Copper wires in a 230 V motor must not touch the steel slots that they lie in. This part insulates one slot.

- The slot runs through a core 50 mm long. Its bottom is a 4 mm radius centred 48 mm from the motor's axis. Its walls close in toward the axis by 7.5° each and end 36 mm from it, at a 2.4 mm mouth.
- Wires come in through the mouth, which is closed by a separate piece.
- Outside the core the wires start to bend over 3.5 mm from its end faces.
- The slot should lose as little room as possible.
- Varnish later bonds everything in place.
- 24 slots a motor and 3,000 motors make 72,000 a year.

Room in the slot is worth more than stiffness, so the liner is a single layer of 0.25 mm polyester film. At 72,000 a year it is die-cut as a rectangle and formed to a U; nothing about it needs a mould.

The U follows the slot exactly: a round back against the 4 mm bottom and two straight legs along the leaning walls, ending at 36 mm from the axis. It stays open there for the wires.

The film is 55 mm long, so 2.5 mm stands out of the core at each end. This keeps the wires off the sharp edge of the steel and lengthens the path from copper to core. It stops 1 mm short of where the wires bend over, so they do not crush it.

CAD program (build123d, mm):

```python
"""Slot liner."""

import math
from build123d import *

CORE_L = 50
SLOTS = 24
SLOT_X = 36
SLOT_CENTRE = 48
SLOT_R = 4
LINER_T = 0.25
CUFF = 2.5


def polar(radius, angle):
    return radius * math.cos(math.radians(angle)), radius * math.sin(math.radians(angle))


def slot(inset=0):
    """A round-bottomed stator slot along x, between teeth of even width."""
    r, lean = SLOT_R - inset, 180 / SLOTS
    dx, y = polar(r, 90 + lean)
    x = SLOT_CENTRE + dx
    neck = y - (x - SLOT_X) * math.tan(math.radians(lean))
    with BuildSketch() as shape:
        with BuildLine():
            Polyline((x, y), (SLOT_X, neck), (SLOT_X, -neck), (x, -y))
            ThreePointArc((x, -y), (SLOT_CENTRE + r, 0), (x, y))
        make_face()
    return shape.sketch


with BuildPart() as part:
    with BuildSketch(Plane.XY.offset(-CUFF)):
        add(slot())
        add(slot(LINER_T), mode=Mode.SUBTRACT)
    extrude(amount=CORE_L + 2 * CUFF)

result = part.part
```
